Two pedestals on each machine carry a swinging arm, and this is the pedestal's left side: 24 a year. Measure from the swing axis along the machine, plus toward the tub, and from the floor.

Two cross beams of 100 x 100 tube, 700 long, end on its inner face: one centred at 50, height 420, the other at 157, height 930. It stands on a foot with its top at 168. A 20 mm bearing pad lies on it from -215 forward, underside at 1,045. Behind that a cap lies at 1,056. A front wall closes the pedestal at 210. A 5 mm rib, 157 wide at the top and tapering from height 985 to 36 at the foot, stands square on the inner face at -184, from the foot up to the pad, and is welded to this side and to the pad. The arm's bearing sits on the pad 222 from the pedestal's middle, 130 inside this side.

The rear needs three points for M8 bolts with nuts, 322 from the pedestal's middle, at heights 290, 602 and 915, facing backward at -595. No cover closes the back, since the arm's guard swings out through it. Hoses need a way out of about 100 x 100 near -350, height 535.

With the arm's cylinder stalled on its inner stop, the upper beam pulls about 7.6 kN toward the tub and, as the stop sits 335 above it, twists this side by up to 3.2 kN m, the pad pushes about 9 kN back and 8 kN up, and the lower beam presses 8 kN down and 3 kN toward the tub.

Apart from the bearing's offset, the load lies in the plane of this side, so a flat plate suits it. The offset is the rib's work: 8 kN at 130 mm is 1.04 kN m, which would bend the bare plate at 1,040,000 / (425 × 5² / 6) = 590 MPa, far past the 235 MPa of S235. In the rib it makes 1,040,000 / (5 × 157² / 6) = 51 MPa at the top. Lower down the rib is narrower: at 470, where the lower beam begins to carry this moment across to the other side, it is 81 wide, and alone it would see up to 1,040,000 / (5 × 81² / 6) = 190 MPa, still below 235 MPa but with little to spare. So this side must not be loaded before the rib is welded in. Over the 425 mm under the pad, 9 kN gives 9,000 / (425 × 5) = 4 MPa of shear in 5 mm plate. The upper beam's twist counts for more: round its end it gives 3,200,000 / (2 × 100 × 100 × 5) = 32 MPa, still far below the 135 MPa or so at which S235 yields in shear. I use 5 mm S235, laser-cut and bent once; the thickness serves for stiffness and easy welding to the beams.

The blank runs from the foot at 168 to a stepped top: 1,045 under the bearing pad, 1,056 behind it for the cap. The step at -215 also locates the pad for welding.

The rear edge is bent inward to a 55 mm flange. It stiffens the long free edge, and its face at -595 carries the three 9 mm holes for the M8 bolts. The front edge stays plain, because the front wall is welded there.

The hose window is 115 x 130 with 12 mm corners, well away from both beams and the pad.

CAD program (FreeCAD, mm):

```python
"""Left cheek."""

import math

import FreeCAD as App
import Part
from FreeCAD import Vector

CLEAR = {4: 4.5, 5: 5.5, 6: 6.6, 8: 9, 10: 11, 12: 13.5, 16: 17.5}
RAIL_Z = 40
RAIL = (200, 100, 5, 12)  # width, height, wall, corner
RAIL_TOP = RAIL_Z + RAIL[1]
PAD_T = 20
SKID_TOP = RAIL_TOP + PAD_T
CHEEK_X = 355
CHEEK_T = 5
CHEEK_R = 8
CHEEK_FLANGE = 55
CHEEK_IN, CHEEK_REAR, CHEEK_FRONT, CHEEK_STEP = CHEEK_X - CHEEK_T, -595, 210, -215
FOOT_T = 8
CHEEK_Z = SKID_TOP + FOOT_T
CHEEK_TOP = 1056
PAD_Z = 1045
REAR_SCREWS = [(322, z) for z in (290, 602, 915)]
HOSE_WINDOW = (-348, 535, 115, 130)
Y = Vector(0, 1, 0)


def cheek():
    """The bent sheet: its section from above, raised to full height, then stepped down in front."""
    t, outer = CHEEK_T, CHEEK_T + CHEEK_R
    bend_x, rear = -CHEEK_X + outer, CHEEK_REAR + outer
    edge_x = -CHEEK_X + CHEEK_FLANGE
    c = math.sqrt(0.5)

    def at(x, y):
        return Vector(x, y, CHEEK_Z)

    section = Part.Wire([
        Part.LineSegment(at(-CHEEK_X, CHEEK_FRONT), at(-CHEEK_X, rear)).toShape(),
        Part.Arc(at(-CHEEK_X, rear), at(bend_x - outer * c, rear - outer * c), at(bend_x, CHEEK_REAR)).toShape(),
        Part.LineSegment(at(bend_x, CHEEK_REAR), at(edge_x, CHEEK_REAR)).toShape(),
        Part.LineSegment(at(edge_x, CHEEK_REAR), at(edge_x, CHEEK_REAR + t)).toShape(),
        Part.LineSegment(at(edge_x, CHEEK_REAR + t), at(bend_x, CHEEK_REAR + t)).toShape(),
        Part.Arc(at(bend_x, CHEEK_REAR + t), at(bend_x - CHEEK_R * c, rear - CHEEK_R * c), at(-CHEEK_IN, rear)).toShape(),
        Part.LineSegment(at(-CHEEK_IN, rear), at(-CHEEK_IN, CHEEK_FRONT)).toShape(),
        Part.LineSegment(at(-CHEEK_IN, CHEEK_FRONT), at(-CHEEK_X, CHEEK_FRONT)).toShape(),
    ])
    plate = Part.Face(section).extrude(Vector(0, 0, CHEEK_TOP - CHEEK_Z))
    step = Part.makeBox(t + 2, CHEEK_FRONT - CHEEK_STEP + 1, CHEEK_TOP - PAD_Z + 1,
                        Vector(-CHEEK_X - 1, CHEEK_STEP, PAD_Z))
    holes = [Part.makeCylinder(CLEAR[8] / 2, t + 2, Vector(-x, CHEEK_REAR - 1, z), Y) for x, z in REAR_SCREWS]
    return plate.cut([step] + holes)


y, z, width, height = HOSE_WINDOW
window = Part.makeBox(CHEEK_T + 2, width, height, Vector(-CHEEK_X - 1, y - width / 2, z - height / 2))
corners = [e for e in window.Edges if e.BoundBox.XLength > CHEEK_T]
window = window.makeFillet(12, corners)

result = cheek().cut(window).removeSplitter()
Part.show(result)
```
